The rear end of a lifting strut on a subsea arm swings on a pin between two aluminium cheeks. The strut must be exchangeable without parting the cheeks.

Positions along the pin are measured from the strut's mid-plane.
- Strut lug: 44 mm wide, with two flanged bushes of 16 mm bore centred about 17 mm either side.
- Near cheek: inner face at +31.5 mm, with a 16 mm blind seat 3.5 mm deep. An M6 screw comes through its floor and reaches in to +26.2 mm.
- Far cheek: from −31.5 to −44.2 mm, bored 16 mm right through.
- Between the lug's bushes and each cheek: a loose acetal spacer on the pin, 16.1 mm bore, 20 mm outside, 8.3 mm long. The two keep the strut central.
- Strut force: 7.5 kN working, 10.6 kN in a snag. The strut swings slowly.
- Immersed in the sea; 40 pins a year. The far cheek carries a zinc anode, and the screws bond both cheeks and the pin to it.

Only the far cheek is open, so the pin goes in and out on that side. It is 79.2 mm long: it bottoms in the near seat and ends flush with the far cheek. An M6 screw holds it at the near end. The far end has the same thread, 12 mm deep, which holds nothing; a screw put in there pulls the pin out.

At 10.6 kN the far cheek carries about 5.0 kN, and its middle is 21 mm from the nearer bush's centre. That is 105 N m, or 264 MPa in a 15.95 mm pin. Cold-drawn 316 with 500 MPa proof stress bears it. Alone in the sea it could corrode in the crevices under the bushes and in the seat; the zinc anode protects it, through the M6 screw. The bar is faced, chamfered 0.5 mm and tapped, then ground for the bushes, with 0.05 mm of play.

CAD program (build123d, mm):

```python
"""Ear pin. Draws out through the far cheek by its spare thread, to change the strut.

z = 0 is the pin's far end, 44.2 mm to the far side of the strut's mid-plane; +z points to the near cheek.
"""

from build123d import *

LEAD = 0.5  # lead-in chamfer of bores, pins and spigots
RUN = 0.05  # running play, off the shaft
PITCH = {2.5: 0.45, 3: 0.5, 4: 0.7, 5: 0.8, 6: 1, 8: 1.25, 10: 1.5}  # ISO coarse threads
PIN_D = 16
PIN_SEAT = 3.5
CHEEK_T, CHEEK_IN = 12.7, 31.5
CHEEK_OUT = CHEEK_IN + CHEEK_T
WAYS = {"+X": (1, 0, 0), "-X": (-1, 0, 0), "+Y": (0, 1, 0), "-Y": (0, -1, 0), "+Z": (0, 0, 1), "-Z": (0, 0, -1)}


def on(way, level, *points):
    """Places on a face that looks that way; the points give the other two coordinates, in the order x, y, z."""
    k = "XYZ".index(way[1])
    return [Location(Plane((*p[:k], level, *p[k:]), x_dir=(0, 1, 0) if k == 0 else (1, 0, 0), z_dir=WAYS[way])) for p in points or [(0, 0)]]


def polygon(points, mode=Mode.ADD):
    area = sum(a[0] * b[1] - b[0] * a[1] for a, b in zip(points, [*points[1:], points[0]]))
    return Polygon(*(points if area > 0 else points[::-1]), align=None, mode=mode)


def profile(*corners):
    """Half the section of a round piece, as (diameter, z); a third number chamfers that corner."""
    spots, points = [Vector(c[0] / 2, c[1]) for c in corners], []
    for k, corner in enumerate(corners):
        neighbours = (spots[k - 1], spots[(k + 1) % len(spots)])
        points += [spots[k] + (n - spots[k]).normalized() * corner[2] for n in neighbours] if len(corner) > 2 else [spots[k]]
    with BuildSketch(Plane.XZ) as half:
        polygon([(p.X, p.Y) for p in points])
    return half.sketch


def sink(*corners):
    """Cuts a round hole of that section down from each current place."""
    add(Solid.revolve(profile((0, 0), *corners, (0, corners[-1][1])).face(), 360, Axis.Z), mode=Mode.SUBTRACT)


def tapped(d, depth):
    """A blind thread, drilled two pitches deeper."""
    core = d - PITCH[d]
    sink((d, 0), (d, -depth), (core, -depth), (core, -depth - 2 * PITCH[d]))


d = PIN_D
length = CHEEK_OUT + CHEEK_IN + PIN_SEAT
thread = 6
depth = 12
both = True

with BuildPart() as pin:
    revolve(profile((0, 0), (d - RUN, 0, LEAD), (d - RUN, length, LEAD), (0, length)), Axis.Z)
    with Locations(*on("+Z", length), *(on("-Z", 0) if both else [])):
        tapped(thread, depth)

result = pin.part
```
